- Stands under the child's left foot and joins it to the exoskeleton's ankle drive.
- Datum: the point below the ankle axis in the leg's plane. X rearward, Y toward the other foot.
- Ankle box: stands on the plate over X ±33, Y −32 to 20; four M4 threads at X ±27.5, Y −16 and 11.
- Foot: centre line at Y 58. Ahead of X −160 a flexible rubber toe takes over.
- On top: two strap lugs at X −54, Y 17 and 93, each with two M3 threads 10 mm apart; a heel stop with M3 threads at X 30.5, Y 37.4 and 78.6.
- Two 18 mm film sensors at X 4 and −118, Y 58; their flat plug, 9 × 7 × 3 mm, must lie below the foot.
- A rubber tread is bonded underneath, so nothing may stand out there.
- Load: 35 N m of ankle torque, carried at the front sensor.
- Inner edge within Y 110. Low mass. 60 a year.

Flat top, flat bottom and a free outline call for laser-cut plate. I use 5 mm 7075, with all screws countersunk from below so that the tread lies flat. An M4 head then still has about 2.8 mm of metal beneath its cone.

The torque gives 35 / 0.118 = 297 N at the front sensor. It reaches the ankle box across a neck about 76 mm wide, which it bends with 297 × 0.056 = 17 N m and twists with 297 × 0.109 = 32 N m. Together that is about 100 MPa, far below 7075's yield.

The outline carries the whole ankle box on the outer side, then steps in to follow the foot, and ends straight at the rubber toe.

A 36 × 12 mm window under the arch takes the sensors' plug within the plate's thickness. Two slots, 70 × 13 mm, lighten the forefoot. Between them a 30 mm wide land stays whole, so the front sensor has firm metal under it.

The part in build123d (millimetres):

```python
"""Foot plate left. Z 0 is the ground: the plate lies on 4 mm of tread."""

import functools
import math
from build123d import *

LEVER_Z = 20
FOOT_SCREWS = [(x, z) for x in (-27.5, 27.5) for z in (9, 36)]  # the ankle box's threads: x, and depth from its inner face, which lies at Y 20
TREAD = 4
FOOT_PLATE = 5
TOE_X = -160
SOLE = [(-197, 34, 30), (-135, 13, 120), (-42, 10, 12), (-34, -33, 4), (34, -33, 4), (34, 18, 20), (46, 50, 40), (40, 92, 32), (-50, 97, 200), (-140, 99, 90), (-195, 84, 22)]  # x, y, corner radius
LUG_X = -54
LUG_Y = (17, 93)
LUG_SCREW_GAP = 10
HEEL_CENTRE = (6, 58)
HEEL_R = 36
HEEL_WALL = 8
SOLE_WINDOW = (-55, 58, 36, 12)
FOOT_SLOTS = [(-114, y, 70, 13) for y in (36, 79)]  # lightening
CLEARANCE = {2.5: 2.9, 3: 3.4, 4: 4.5, 5: 5.5, 6: 6.6, 8: 9}
COUNTERSINK = 2.24  # head of ISO 10642, in thread diameters


def polar(r, angle):
    return r * math.cos(math.radians(angle)), r * math.sin(math.radians(angle))


def underneath(z, points=((0, 0),)):
    """Places on a face that looks along -Z."""
    return [Pos(x, y, z) * Rot(180, 0, 0) for x, y in points]


def broken(profile):
    """Corner points of a lathe profile; a third number chamfers that corner."""
    points = []
    for before, here, after in zip(profile[-1:] + profile[:-1], profile, profile[1:] + profile[:1]):
        corner = Vector(here[:2])
        for other in (before, after) if len(here) > 2 else ():
            points.append(tuple(corner + (Vector(other[:2]) - corner).normalized() * here[2])[:2])
        if len(here) == 2:
            points.append(here)
    return points


def lathe(profile):
    """The face to revolve about Z, from (radius, z) corners."""
    return Face(Wire.make_polygon([(r, 0, z) for r, z in broken(profile)]))


def cut_round(places, profile):
    with Locations(*places):
        add(Solid.revolve(lathe(profile), 360, Axis.Z), mode=Mode.SUBTRACT)


def countersunk(places, d, depth):
    head, hole = COUNTERSINK * d / 2, CLEARANCE[d] / 2
    cut_round(places, [(0, 0), (head, 0), (hole, hole - head), (hole, -depth), (0, -depth)])


def nearest(shapes, *points):
    return [min(shapes, key=lambda shape: (shape.center() - Vector(point)).length) for point in points]


def outline(corners):
    """A face from (x, y, corner radius)."""
    with BuildSketch() as sketch:
        Polygon(*[corner[:2] for corner in corners], align=None)
        for x, y, r in corners:
            if r:
                fillet(nearest(sketch.vertices(), (x, y)), r)
    face = sketch.face()
    return face if face.normal_at().Z > 0 else -face


def raised(face, z0, z1, mode=Mode.ADD):
    """Extrudes a face of the XY plane from one height to another."""
    return extrude(Pos(0, 0, z0) * face, amount=z1 - z0, dir=(0, 0, 1), mode=mode)


def block(x, y, z, mode=Mode.ADD):
    """A box between two values on each axis."""
    with Locations((sum(x) / 2, sum(y) / 2, sum(z) / 2)):
        Box(abs(x[1] - x[0]), abs(y[1] - y[0]), abs(z[1] - z[0]), mode=mode)


FOOT_TOP = TREAD + FOOT_PLATE
BOX_SCREWS = [(x, LEVER_Z - z) for x, z in FOOT_SCREWS]
LUG_SCREWS = [(LUG_X + side * LUG_SCREW_GAP / 2, y) for y in LUG_Y for side in (-1, 1)]
HEEL_SCREWS = [tuple(Vector(HEEL_CENTRE) + Vector(polar(HEEL_R - HEEL_WALL / 2, a)))[:2] for a in (-40, 40)]


@functools.cache
def make_foot_plate_left():
    with BuildPart() as plate:
        raised(outline(SOLE), TREAD, FOOT_TOP)
        block((-250, TOE_X), (-50, 120), (0, 20), Mode.SUBTRACT)
        with BuildSketch(Plane.XY.offset(TREAD)):
            for x, y, length, width in (SOLE_WINDOW, *FOOT_SLOTS):
                with Locations((x, y)):
                    SlotOverall(length, width)
        extrude(amount=FOOT_PLATE, mode=Mode.SUBTRACT)
        countersunk(underneath(TREAD, BOX_SCREWS), 4, FOOT_PLATE)
        countersunk(underneath(TREAD, LUG_SCREWS + HEEL_SCREWS), 3, FOOT_PLATE)
    return plate.part


result = make_foot_plate_left()
```
